We need the plate that carries a small servo's gear train above its motor. x runs from the output axis toward the motor; z = 0 is the motor's face.

- Output bearing: 7 mm bore, 3.5 wide, foot at z 3.8, inside a gear whose 15.6 mm skirt starts at the same height. It puts up to 460 N sideways on you. A 3 mm sensor shaft passes up its axis from a 10 mm potentiometer below, whose ears lie at z -4.1, with 1.7 x 5 mm screws at y ±6.8.
- x 11.2: a 5 mm bush, and a 15.0 mm gear at z 2.2 to 3.2.
- x 19.9: the motor, with a 6 mm nose 1 high, a 1.6 mm index hole 5 mm further out, and a 3.6 mm pinion up to z 3.8.
- x 20.45: a 1.5 mm pin from z 5.0 to 15.0, its top held in the case's cover, inside a hat-shaped gear, 8.4 mm bore, closed at z 8.2. The gear's teeth are its brim, 15.5 mm across, at z 3.7 to 5.0.
- Case: rebates 38.4 x 18.4 from z 0 and 38.3 x 18.3 to z 4.7, centred at x 10. Below z 0 it is 17.4 mm wide inside. Screws of 2 mm stand 17.7 and 7.7 mm from that centre.

Greased, near 100 C at the motor. 100,000 a year.

One piece has to set every gear centre, so I mould it in PA6-GF30, with everything drawn along z in a two-plate mould.

The bearing's inner ring slides on a 6.98 mm post, bored 3.3 mm for the sensor shaft. At 460 N acting 1.75 mm above its shoulder, bending is 805 N mm / 31.7 mm³ = 25 MPa before the corner raises it. A 12.2 mm drum and five 1.5 mm ribs tie the post to the rim; the 15 mm gear's room cuts into the drum on one side.

The pin must stand over the motor's pinion, so a 7.6 mm tower holds it, hollowed 4.4 mm below. The hollow breaks out toward the gear so that the pinion can reach it. The motor's nose enters a 6.03 mm pilot, which sets the first mesh, and a peg clocks the motor.

The rim is 38.2 x 18.2 mm. The screw holes open into the corners, where a closed hole would leave only 0.3 mm of wall.

CAD program (build123d, mm):

```python
"""Gear deck. x = 0 is the case's centre, 10 mm from the output axis toward the motor; the motor's face is at z = 20.9."""

import math
from build123d import *

CASE_W = 20
CASE_R = 1.5
DRAFT = 0.5
SPIGOT_L, SPIGOT_W = 38.2, 18.2  # the rim, which centres the deck in the case
PILOT_PLAY = 0.1
LEAD_IN, INSIDE_R = 0.3, 0.4
SCREW_X, SCREW_Y = 17.7, 7.7
SCREW_PLACES = [(sx * SCREW_X, sy * SCREW_Y) for sx in (-1, 1) for sy in (-1, 1)]
SCREW_HOLE = 2.2
SCREW_BOSS_D = 4.2
MOTOR_SPACING, PIN_SPACING, OUTPUT_SPACING = 8.7, 9.25, 11.2
STAGE_1 = (0.3, 9, 49, MOTOR_SPACING, 0.45, 0.05)
STAGE_2 = (0.3, 11, 51, PIN_SPACING, 0.45, 0.04)
PRESSURE_ANGLE = 20
OUTPUT_X = -10
CENTRE_X = OUTPUT_X + OUTPUT_SPACING
MOTOR_X, FAR_X = CENTRE_X + MOTOR_SPACING, CENTRE_X + PIN_SPACING
GEAR_ROOM, FACE_GAP = 0.15, 0.5  # round wheel 1, and between the faces of gears that overlap
FACE_PLAY = 0.05
STACK_PLAY = 0.2  # above the potentiometer, so that its ears seat first
FAR_PIN_D = 1.5
FAR_PIN_Z = 25.9
WHEEL_1_Z = 23.1
WHEEL_1_T = 1
WHEEL_2_Z = WHEEL_1_Z + WHEEL_1_T + FACE_GAP
WHEEL_3_Z = 30.8
CROWN_H = WHEEL_3_Z - FACE_GAP - WHEEL_2_Z
CROWN_T = 1.2
PINION_2_Z = WHEEL_2_Z + CROWN_H - CROWN_T
OUTPUT_Z = 24.7
LOWER_BEARING = (7, 14, 3.5, 0.8, 0.6)
RING_CHAMFER = 0.15
POST_PLAY = 0.02
POST_SEAT_D = LOWER_BEARING[0] - POST_PLAY
SCALLOP_ROOM = 0.3
BUSH_PRESS = 0.04
DECK_BUSH_D = 5
DECK_FOOT, DECK_FLOOR, DECK_TOP, DECK_WALL = 20.9, 22.7, 25.6, 1
POST_D, POST_BORE, POST_TOP = 8.6, 3.3, OUTPUT_Z + LOWER_BEARING[2]
DRUM_D, DRUM_TOP, DECK_RIB_T, DECK_RIB_ANGLES = 12.2, OUTPUT_Z - FACE_GAP, 1.5, (60, 105, 180, 255, 300)
TOWER_D, TOWER_BORE, TOWER_CEILING, TOWER_TOP = 7.6, 4.4, 25.1, PINION_2_Z - FACE_PLAY
PIN_PRESS = 0.015  # light, or the seat would crack; deck and cover shut the far pin in, should it sit loose
NOSE_PLAY = 0.03  # of the motor's nose in its pilot, which sets the first mesh
PEG_D, PEG_H = 1.4, 0.7  # clocks the motor
POT_CUP_WALL, POT_CEILING, POT_BOSS_D, POT_PILOT = 1, 21.5, 3.4, 1.4
MOTOR_NOSE_D = 6
MOTOR_NOSE_H = 1
MOTOR_INDEX_X = 5
POT_D = 10
POT_H = 4.5
POT_EAR_Y = 6.8
POT_Z = POT_CEILING - STACK_PLAY - POT_H
POT_SCREW_L = 5
UP = (Align.CENTER, Align.CENTER, Align.MIN)
DOWN = (Align.CENTER, Align.CENTER, Align.MAX)


def level(z):
    return Plane.XY.offset(z)


def involute(angle):
    return math.tan(angle) - angle


def wheel_of(stage):
    """The wheel takes the rest of the shift that the centre distance asks for, and all the backlash."""
    module, pinion_teeth, teeth, centres, shift, thinning = stage
    alpha, mean_teeth = math.radians(PRESSURE_ANGLE), (pinion_teeth + teeth) / 2
    working = math.acos(module * mean_teeth * math.cos(alpha) / centres)
    return module, teeth, round((involute(working) - involute(alpha)) * mean_teeth / math.tan(alpha) - shift, 2), thinning


def tip_radius(gear):
    module, teeth, shift, _ = gear
    return module * (teeth / 2 + 1 + shift)


def turned(*points):
    """A half section (r, z) to revolve about z."""
    with BuildSketch(Plane.XZ, mode=Mode.PRIVATE) as section:
        Polygon(*points, align=None)
    return section.sketch


def screw_corners(d):
    """A round of diameter d at each case screw, open toward the corner."""
    with BuildSketch(mode=Mode.PRIVATE) as corners:
        with Locations(*[(x + math.copysign(d / 2, x), y + math.copysign(d / 2, y)) for x, y in SCREW_PLACES]):
            RectangleRounded(2 * d, 2 * d, d / 2)
    return corners.sketch


def motor_well():
    """The room for the motor's nose and pinion; it breaks out of the tower toward gear 1."""
    pilot_r, pilot_top = (MOTOR_NOSE_D + NOSE_PLAY) / 2, DECK_FOOT + MOTOR_NOSE_H + PILOT_PLAY
    with BuildPart(mode=Mode.PRIVATE) as well:
        with Locations((MOTOR_X, 0)):
            add(revolve(turned((0, DECK_FOOT), (pilot_r + LEAD_IN / 2, DECK_FOOT), (pilot_r, DECK_FOOT + LEAD_IN), (pilot_r, pilot_top),
                               (TOWER_BORE / 2, pilot_top), (TOWER_BORE / 2 - 0.1, TOWER_CEILING), (0, TOWER_CEILING)), mode=Mode.PRIVATE))
    return well.part


wheel_room, seat_r, pot_r = tip_radius(wheel_of(STAGE_1)) + GEAR_ROOM, POST_SEAT_D / 2, POT_D / 2 + PILOT_PLAY
with BuildPart() as deck:
    with BuildSketch(level(DECK_FOOT)):
        RectangleRounded(SPIGOT_L, SPIGOT_W, CASE_R)
    extrude(amount=DECK_TOP - DECK_FOOT)
    chamfer(deck.edges().group_by(Axis.Z)[-1], LEAD_IN / 2)
    chamfer(deck.edges().group_by(Axis.Z)[0], LEAD_IN / 2)
    # the screw holes are open to the corners, where they would leave 0.3 of wall
    extrude(level(DECK_FOOT) * screw_corners(SCREW_HOLE), amount=DECK_TOP - DECK_FOOT, mode=Mode.SUBTRACT)
    # the tray, scalloped for wheel 2; in it stay the drum under the output post and the ribs that tie it to the rim
    with BuildSketch(level(DRUM_TOP)) as tray:
        Rectangle(SPIGOT_L - 2 * DECK_WALL, SPIGOT_W - 2 * DECK_WALL)
        with Locations(*SCREW_PLACES):
            Circle(SCREW_BOSS_D / 2, mode=Mode.SUBTRACT)
        fillet(tray.vertices(), 1.5 * INSIDE_R)
        with Locations((FAR_X, 0)):
            Circle(tip_radius(wheel_of(STAGE_2)) + SCALLOP_ROOM)
    extrude(amount=DECK_TOP - DRUM_TOP, mode=Mode.SUBTRACT)
    with BuildSketch(level(DECK_FLOOR)) as pockets:
        Rectangle(SPIGOT_L - 2 * DECK_WALL, SPIGOT_W - 2 * DECK_WALL)
        with Locations(*SCREW_PLACES):
            Circle(SCREW_BOSS_D / 2, mode=Mode.SUBTRACT)
        with Locations((OUTPUT_X, 0)):
            Circle(DRUM_D / 2, mode=Mode.SUBTRACT)
            for angle in DECK_RIB_ANGLES:
                Rectangle(CASE_W, DECK_RIB_T, rotation=angle, align=(Align.MIN, Align.CENTER), mode=Mode.SUBTRACT)
        fillet(pockets.vertices(), 1.5 * INSIDE_R)
    extrude(amount=DRUM_TOP - DECK_FLOOR, mode=Mode.SUBTRACT)
    fillet(deck.edges().filter_by_position(Axis.Z, DECK_FLOOR - 0.01, DECK_FLOOR + 0.01).filter_by(Plane.XY), INSIDE_R)
    # output post, with a shoulder for the lower bearing's inner ring, and the tower that carries the far pin over the motor pinion
    with Locations((OUTPUT_X, 0)):
        add(revolve(turned((0, DRUM_TOP), (POST_D / 2, DRUM_TOP), (POST_D / 2, OUTPUT_Z), (seat_r, OUTPUT_Z),
                           (seat_r, POST_TOP - LEAD_IN), (seat_r - LEAD_IN, POST_TOP), (0, POST_TOP)), mode=Mode.PRIVATE))
    with Locations((FAR_X, 0, DECK_FLOOR)):
        Cone(TOWER_D / 2, TOWER_D / 2 - 0.1, TOWER_TOP - DECK_FLOOR, align=UP)
    rounds = deck.edges().filter_by(GeomType.CIRCLE)
    for z, r, blend in [(DRUM_TOP, POST_D / 2, INSIDE_R), (OUTPUT_Z, seat_r, RING_CHAMFER), (DECK_FLOOR, TOWER_D / 2, INSIDE_R)]:
        fillet([e for e in rounds if abs(e.radius - r) < 0.001 and abs(e.arc_center.Z - z) < 0.001], blend)
    # gear 1 drops straight in between post and tower
    with Locations((CENTRE_X, 0, DECK_FLOOR)):
        Cone(wheel_room, wheel_room + 0.06, TOWER_TOP - DECK_FLOOR, align=UP, mode=Mode.SUBTRACT)
    # underside: potentiometer cup with its screw bosses
    with BuildSketch(level(POT_Z)):
        with Locations((OUTPUT_X, 0)):
            Circle(pot_r + POT_CUP_WALL)
            with GridLocations(0, 2 * POT_EAR_Y, 1, 2):
                Circle(POT_BOSS_D / 2)
    extrude(amount=DECK_FOOT - POT_Z, taper=-DRAFT)
    with Locations((OUTPUT_X, 0, POT_Z)):
        Cone(pot_r, pot_r - PILOT_PLAY / 2, POT_CEILING - POT_Z, align=UP, mode=Mode.SUBTRACT)
        with GridLocations(0, 2 * POT_EAR_Y, 1, 2):
            Cylinder(POT_PILOT / 2, POT_SCREW_L, align=UP, mode=Mode.SUBTRACT)
    with Locations((OUTPUT_X, 0, POT_CEILING)):
        Cone(POST_BORE / 2 + 0.07, POST_BORE / 2, POST_TOP - POT_CEILING, align=UP, mode=Mode.SUBTRACT)
    # the motor seats on the plate, its nose in a pilot that is closed all round and its index hole on a peg
    add(motor_well(), mode=Mode.SUBTRACT)
    with Locations((MOTOR_X + MOTOR_INDEX_X, 0, DECK_FOOT)):
        Cone(PEG_D / 2 - 0.15, PEG_D / 2, PEG_H, align=DOWN)
    for x, d, floor, mouth in [(FAR_X, FAR_PIN_D - PIN_PRESS, FAR_PIN_Z, TOWER_TOP), (CENTRE_X, DECK_BUSH_D - BUSH_PRESS, DECK_FOOT, DECK_FLOOR)]:
        with Locations((x, 0, mouth)):
            Cylinder(d / 2, mouth - floor, align=DOWN, mode=Mode.SUBTRACT)
            Cone(d / 2, d / 2 + LEAD_IN / 2, LEAD_IN, align=DOWN, mode=Mode.SUBTRACT)

result = deck.part
```
